- Houses the electric motor of an underwater thruster and keeps it dry at 15 bar.
- Datum: the front joint face, depths measured rearward on the axis.
- Front closure: a plug with a land for a 52 bore, 7 long, that carries a 1.5 mm O-ring, then an M50 × 1 thread that ends at 14.
- Stator: 48 across, from 17 to 51; its windings are 41 across and reach 7 further at each end. It sheds its heat through this part.
- Rear bearing: 22 outside, 7 wide, front face at 70; it must float axially.
- A clamp grips a 58 diameter from 46 to 70.
- On the rear face: an M10 cable gland with a 14 mm hexagon and 10 of thread, and an M5 zinc anode 24 across, which needs bare metal under it.
- Torque 0.8 N m, 1.3 at peak.
- 300 a year.

Pressure, heat and three concentric seats all suit one turned piece. I use 6061, hard anodised, because the stator is glued straight into it and the wall carries its heat to the water.

The can is 58 across, to suit the clamp, and 85 long. The wall is 5 mm beside the stator and thinnest at the O-ring land, 3 mm, where proof pressure gives 1.5 × 29 / 3 = 14.5 MPa.

The bores step down from the mouth: 52 land, M50 thread with a relief, 48.04 for the glued stator, a 45 room for the leads, then the bearing seat. They can all be cut from one end, which keeps stator and bearing in line. The seat is 0.3 deeper than the bearing, so it can float.

The floor is 15 thick, which gives the gland its full thread. The gland sits 17.5 off the axis to miss the bearing and opens into the lead room. The anode's blind M5 is 16 off on the other side. Round it a spot 20 across is masked from the anodising, because the oxide insulates and the zinc only protects metal that it touches.

The part in CadQuery (millimetres):

```python
"""Motor can."""

import cadquery as cq

PITCH = {2: 0.4, 3: 0.5, 4: 0.7, 5: 0.8, 6: 1, 8: 1.25, 10: 1.5, 12: 1.75, 16: 1.5}  # ISO 261; M16 is the fine thread
lead = 0.5  # lead-in chamfer
glue_play = 0.04
floating_play = 0.3
port_m = 10
anode_tap = 8
can_d, can_len, can_tail_r = 58, 85, 3
can_land_d = 52
can_land = 7
can_m = 50
relief_w = 2
stator_d = 48
stack_z = (-51, -17)
can_room_d, can_room_z, gland_off = 45, -70, 17.5  # the stator's leads run straight through this room into the gland, and are joined in its potting
can_anode_off = 16
B608 = (8, 22, 7, 12.5)
ring_relief_d = 17
relief_deep = 1.5


def tap_drill_depth(m, depth):
    return depth + 3 * PITCH[m]


can_seat_z = can_room_z - B608[2]
land_r = can_land_d / 2
thread_r = can_m / 2
relief_r = (can_m + 0.4) / 2
stator_r = (stator_d + glue_play) / 2
room_r = can_room_d / 2
seat_r = B608[1] / 2
ring_r = ring_relief_d / 2

body = (
    cq.Workplane("XZ")
    .moveTo(0, -can_len)
    .lineTo(can_d / 2 - can_tail_r, -can_len)
    .tangentArcPoint((can_tail_r, can_tail_r))
    .lineTo(can_d / 2, 0)
    # land and thread
    .lineTo(land_r + lead, 0)
    .lineTo(land_r, -lead)
    .lineTo(land_r, -can_land - lead)
    .lineTo(thread_r, -can_land - lead)
    .lineTo(thread_r, stack_z[1] + relief_w)
    .lineTo(relief_r, stack_z[1] + relief_w)
    .lineTo(relief_r, stack_z[1])
    # stator and room
    .lineTo(stator_r + lead, stack_z[1])
    .lineTo(stator_r, stack_z[1] - lead)
    .lineTo(stator_r, stack_z[0])
    .lineTo(room_r, stack_z[0])
    .lineTo(room_r, can_room_z)
    # bearing seat
    .lineTo(seat_r + lead, can_room_z)
    .lineTo(seat_r, can_room_z - lead)
    .lineTo(seat_r, can_seat_z - floating_play)
    .lineTo(ring_r, can_seat_z - floating_play)
    .lineTo(ring_r, can_seat_z - relief_deep)
    .lineTo(0, can_seat_z - relief_deep)
    .close()
    .revolve(360, (0, 0, 0), (0, 1, 0))
)

# the tail face, seen from outside: its x runs along -x
tail = cq.Workplane(cq.Plane(origin=(0, 0, -can_len), xDir=(-1, 0, 0), normal=(0, 0, -1)))
gland_hole = tail.moveTo(gland_off, 0).circle(port_m / 2).extrude(-(can_len + can_room_z))
anode_thread = tail.moveTo(-can_anode_off, 0).circle(5 / 2).extrude(-anode_tap)
anode_drill = tail.moveTo(-can_anode_off, 0).circle((5 - PITCH[5]) / 2).extrude(-tap_drill_depth(5, anode_tap))

result = body.cut(gland_hole).cut(anode_thread).cut(anode_drill)
```
